A camera beside a robot's claw has to be aimed by hand before a job, then stay where it is set. Points are (forward, up) in mm from the lower fixing thread.

- Wrist: a flat side wall with M4 threads at (0, 0) and (0, 14), 7.5 deep. The wall ends at height 31.
- Camera: 250 g, on the bracket's outer side. Its foot has two M5 threads, 28 apart along its axis. The rear one lies at (−18.7, 42.7).
- Aim: from 24 degrees above the claw's direction to 12 below, with a firm stop at each end. The camera's screws go in from the wrist's side, on wave washers 10 across.
- The fixing screws must not stand out toward the camera.
- Rain, hosing and knocks.
- 150 a year.

The camera turns about its rear screw, and the front one clamps it. So the bracket has a close 5.1 mm hole at the rear thread and, round it, a slot of 28 mm radius. The slot spans the 36 degrees from 24 up to 12 down. It is 5.5 mm wide, and its ends are placed to allow for that play, so the screw's own shank stops the camera at both limits.

The screw heads sit on the wrist's side and need free air. At the lowest setting the front screw is at height 36.8, so its 10 mm washer ends at 31.8, just above the wall's edge at 31.

I use 10 mm 6061-T6 plate. It is thick enough to sink the two M4 heads, and a 16 mm screw then has 6 mm in the wrist. Outline, slot and countersinks are milled, as is a 1 mm recess round the rear screw.

The part in CadQuery (millimetres):

```python
"""Camera bracket. x points forward and y up, with the lower fixing thread at (100, 43); z = 0 lies on the wrist's wall, and z points toward the camera."""

import math
import cadquery as cq

BRACKET_SCREWS = [(100, 43), (100, 57)]
CAMERA_AT = (127, 106)
CAMERA_TILT = 24
CAMERA_SCREWS = (-22, -50)
BRACKET_T = 10
CAMERA_SWING = 36
BRACKET_RECESS, BRACKET_RECESS_DEPTH = (72, 96, 77, 115), 1  # round the camera's rear screw
CLEAR = {2: 2.4, 3: 3.4, 4: 4.5, 5: 5.5, 6: 6.6, 8: 9}


def polar(r, angle, centre=(0, 0)):
    return centre[0] + r * math.cos(math.radians(angle)), centre[1] + r * math.sin(math.radians(angle))


def normals(wheels):
    """The outward direction of each straight run of a band laid clockwise round (x, y, r)."""
    runs = zip(wheels, wheels[1:] + wheels[:1])
    return [math.degrees(math.atan2(b[1] - a[1], b[0] - a[0]) + math.acos((a[2] - b[2]) / math.dist(a[:2], b[:2]))) for a, b in runs]


def wrap(wheels):
    """The outline of that band."""
    out = normals(wheels)
    band = cq.Workplane("XY").moveTo(*polar(wheels[0][2], out[-1], wheels[0]))
    for k, (x, y, r) in enumerate(wheels):
        sweep = (out[k - 1] - out[k]) % 360
        band = band.threePointArc(polar(r, out[k] + sweep / 2, (x, y)), polar(r, out[k], (x, y)))
        if k < len(wheels) - 1:
            after = wheels[k + 1]
            band = band.lineTo(*polar(after[2], out[k], after))
    return band.close()


def rounded(x0, x1, y0, y1, r, depth):
    return (
        cq.Workplane("XY")
        .box(x1 - x0, y1 - y0, depth, centered=False)
        .edges("|Z")
        .fillet(r)
        .translate((x0, y0, 0))
    )


CAMERA_PIVOT, CAMERA_SLOT_R = polar(CAMERA_SCREWS[1], CAMERA_TILT, CAMERA_AT), CAMERA_SCREWS[0] - CAMERA_SCREWS[1]

overrun = math.degrees((CLEAR[5] - 5) / 2 / CAMERA_SLOT_R)  # the screw's play, so that it stops at the ends of the swing
low, high = CAMERA_TILT - CAMERA_SWING + overrun, CAMERA_TILT - overrun
middle = (low + high) / 2
half = CLEAR[5] / 2
inner, outer = CAMERA_SLOT_R - half, CAMERA_SLOT_R + half

slot = (
    cq.Workplane("XY")
    .moveTo(*polar(inner, low, CAMERA_PIVOT))
    .threePointArc(polar(inner, middle, CAMERA_PIVOT), polar(inner, high, CAMERA_PIVOT))
    .threePointArc(polar(half, high + 90, polar(CAMERA_SLOT_R, high, CAMERA_PIVOT)), polar(outer, high, CAMERA_PIVOT))
    .threePointArc(polar(outer, middle, CAMERA_PIVOT), polar(outer, low, CAMERA_PIVOT))
    .threePointArc(polar(half, low - 90, polar(CAMERA_SLOT_R, low, CAMERA_PIVOT)), polar(inner, low, CAMERA_PIVOT))
    .close()
    .extrude(BRACKET_T)
)

bracket = (
    wrap([(52, 79, 8), (109, 105, 8), (112, 70, 6), (102, 43, 7), (62, 56, 6)])
    .extrude(BRACKET_T)
    .faces(">Z")
    .workplane(origin=(0, 0, 0))
    .pushPoints(BRACKET_SCREWS)
    .cskHole(CLEAR[4], 2.24 * 4, 90)
    .cut(rounded(*BRACKET_RECESS, 4.5, BRACKET_RECESS_DEPTH))
    .pushPoints([CAMERA_PIVOT])
    .hole(5.1)
    .cut(slot)
)

result = bracket
```
